- One of two ears that carry the pitch hinge between a rover's boxes, and stop it at 30° up and down.
- Datum: pitch axis, joint level. The yoke plate's face lies 77.65 mm from it, away from the middle box.
- On the yoke: M8 screws at 1 and 49 mm above the axis, and 5.1 mm holes for 5 × 16 dowels at −11 and 61, all in one upright line 9.5 mm in from the ear's outer face.
- Pin: 15 mm journal with an M8 screw through it, entering from the outer side. A bearing 12 mm wide sits 0.3 mm beside the ear.
- Rubber pads, 20 mm wide, stand 8 mm proud of the middle box. Upper: upright face 10 mm from the axis, centred 56 above it. Lower: face sloping at 50°, falling toward the middle box and passing 10.9 mm outside the axis; centred 56 mm down the slope from the nearest point.
- Pads push with 1.5 kN; a sideways shock puts 824 N along the pin, and 1.5 kN across it, away from the yoke.
- Inward from the ear's outer face, 30 mm is free; screw heads on the yoke and cables lie beyond.
- Outdoors. 50 a year.

The stops decide the outline. At 30° up, a flank of the ear lies flat on the upper pad; at 30° down, a horn reaching 71 mm below the axis lies flat on the lower one. Flat contact spreads the load over the rubber.

All of this is a flat profile, so I mill it from 19.05 mm 6061-T6. Outline, window and pin seat are cut in one set-up, which ties the stops to the axis. The foot is then tapped and reamed in a jig.

The pin sits 6 mm deep in a 15 mm seat, and its M8 screw finds 13 mm of thread behind. Round the pin the nose has a radius of 15 mm.

The sideways shock loads the foot most: 824 N × 78 mm over half its width, 9.5 mm, pulls 3.4 kN in each M8 screw. The 1.5 kN across the pin adds to this, mostly in the lower one. Two dowels place the foot, since the screws have play.

A 62 × 24 mm slot takes out 70 g and leaves 12 mm above and below.

CAD program (build123d, mm):

```python
"""Right hinge ear. The origin is on the pitch axis, in the outer face; x points toward the middle box, z outward, and up is -y."""

import math
from build123d import *

AXLE_SPACING = 412
PITCH_RANGE = ROLL_RANGE = 30
BOX_L = 296
KNEE_Z = 54
BELLY_ANGLE = 50
PITCH = {3: 0.5, 4: 0.7, 5: 0.8, 6: 1, 8: 1.25}
TAP_DRILL = {3: 2.5, 4: 3.3, 5: 4.2, 6: 5, 8: 6.8}
DOWEL_D = 5
DOWEL_SEAT = 10
JOINT_Z, GAP = 105, AXLE_SPACING - BOX_L  # the roll axis
PITCH_Z, LUG_REACH = 80, 18  # the pitch axis: its height, and its distance from the middle box's wall
HINGE_S = GAP - LUG_REACH
HINGE_DROP = JOINT_Z - PITCH_Z
PLATE = 6.35
ROLL_NOSE = 1
SPINDLE_D = 40
SPINDLE_FLANGE_T = 10
ROLL_BUSH = (SPINDLE_D, 46, 22, 52, 3, 0.05)  # bore, outside, length, flange, its thickness, press
SPINDLE_S = ROLL_NOSE + ROLL_BUSH[4]
BEAM_S = SPINDLE_S + SPINDLE_FLANGE_T
BLOCK_T, BLOCK_SCREW_Z, BLOCK_THREAD_L, SEAT_LEAD = 19.05, 24, 17, 0.4  # thickness, screws from the foot's middle, their thread, chamfer of the pin's seat
EAR_L = HINGE_S - BEAM_S - PLATE
EAR_H = 86
EAR_NOSE = 15
EAR_HORN = 71
EAR_DOWEL_Z = 36
PIN_SEAT = 6
PIN_D = 15
PAD_H = 8
DOWN = (Align.CENTER, Align.CENTER, Align.MAX)


def sin(angle):
    return math.sin(math.radians(angle))


def cos(angle):
    return math.cos(math.radians(angle))


def tan(angle):
    return math.tan(math.radians(angle))


def frame(origin, x_dir, z_dir):
    return Plane(origin, x_dir, z_dir).location


def chamfered(corners):
    """An outline from corners (r, z) or (r, z, chamfer)."""
    points = []
    for k, corner in enumerate(corners):
        here = Vector(corner[:2])
        for other in (corners[k - 1], corners[(k + 1) % len(corners)])[: len(corner) - 1]:
            point = here + (Vector(other[:2]) - here).normalized() * sum(corner[2:])
            points.append((point.X, point.Y))
    return points


def half_section(corners):
    """The sketch of a turned piece, to revolve about z."""
    with BuildSketch(Plane.XZ) as section:
        Polygon(*chamfered(corners), align=None)
    return section.sketch


def rounded(corners):
    """A face from corners (x, y) or (x, y, radius)."""
    with BuildSketch() as outline:
        Polygon(*[c[:2] for c in corners], align=None)
        for x, y, radius in (c for c in corners if len(c) == 3):
            fillet(outline.vertices().sort_by_distance((x, y, 0))[0], radius)
    face = outline.face()
    return face if face.normal_at().Z > 0 else -face


def crossing(first, second):
    """Where two lines meet; each is the angle of its normal and its distance from the origin."""
    (a, p), (b, q) = first, second
    return (p * sin(b) - q * sin(a)) / sin(b - a), (q * cos(a) - p * cos(b)) / sin(b - a)


def drill_depth(size, thread_l):
    return thread_l + 3 * PITCH[size]


def blind_thread(size, thread_l):
    """A tapped hole down from z = 0, with the tap drill's point."""
    core, deep = TAP_DRILL[size] / 2, drill_depth(size, thread_l)
    with BuildPart() as hole:
        revolve(half_section([(0, 0), (size / 2, 0), (size / 2, -thread_l), (core, -thread_l), (core, -deep), (0, -deep - core / tan(59))]), Axis.Z)
    return hole.part


def dowel_seat():
    """A reamed hole down from z = 0, with the drill's point."""
    seat, drilled = DOWEL_D / 2, DOWEL_D / 2 - 0.1
    with BuildPart() as hole:
        revolve(half_section([(0, 0), (seat, 0), (seat, -DOWEL_SEAT), (drilled, -DOWEL_SEAT), (0, -DOWEL_SEAT - drilled / tan(59))]), Axis.Z)
    return hole.part


def handed(corners, hand):
    return rounded([(x, hand * y, *rest) for x, y, *rest in corners])


def ear_outline(hand):
    """About the pitch axis, x toward the middle box. Fully up, its flank lies flat on the wall's pad; fully down, its horn on the slope's."""
    top, bottom = HINGE_DROP + EAR_H / 2, HINGE_DROP - EAR_H / 2
    flank = PITCH_RANGE, LUG_REACH - PAD_H
    horn = 90 - BELLY_ANGLE - PITCH_RANGE, LUG_REACH * sin(BELLY_ANGLE) - (PITCH_Z - KNEE_Z) * cos(BELLY_ANGLE) - PAD_H
    over, under = ((s * (PITCH_RANGE + 10), EAR_NOSE) for s in (1, -1))
    tip = crossing(horn, (-90, EAR_HORN))
    corners = [
        (-EAR_L, top, 1), (-EAR_L, bottom, 1), (-EAR_L / 2, bottom, 15), (tip[0] - 14, -EAR_HORN, 5), (*tip, 2), (*crossing(horn, under), 10),
        (*crossing(over, under), EAR_NOSE), (*crossing(over, flank), 20), (*crossing(flank, (90, top)), 3),
    ]
    return handed(corners, hand)


EAR_WINDOW_X, EAR_WINDOW = -39, (62, 24)


def foot_holes(reach, heights, hand):
    """Places of holes in the ear's foot."""
    return [frame((-reach, hand * z, -BLOCK_T / 2), (0, 1, 0), (-1, 0, 0)) for z in heights]


def ear_foot(hand):
    """Its two threads, and its two dowels."""
    return [foot_holes(EAR_L, (HINGE_DROP - z, HINGE_DROP + z), hand) for z in (BLOCK_SCREW_Z, EAR_DOWEL_Z)]


hand = -1

threads, dowels = ear_foot(hand)
with BuildPart() as part:
    with BuildSketch():
        add(ear_outline(hand))
        with Locations((EAR_WINDOW_X, hand * HINGE_DROP)):
            SlotOverall(*EAR_WINDOW, rotation=90, mode=Mode.SUBTRACT)
    extrude(amount=-BLOCK_T)
    CounterBoreHole(8 / 2, PIN_D / 2, PIN_SEAT)
    Cone(PIN_D / 2 - SEAT_LEAD, PIN_D / 2 + SEAT_LEAD, 2 * SEAT_LEAD, align=DOWN, mode=Mode.SUBTRACT)
    with Locations(*threads):
        add(blind_thread(8, BLOCK_THREAD_L), mode=Mode.SUBTRACT)
    with Locations(*dowels):
        add(dowel_seat(), mode=Mode.SUBTRACT)

result = part.part
```
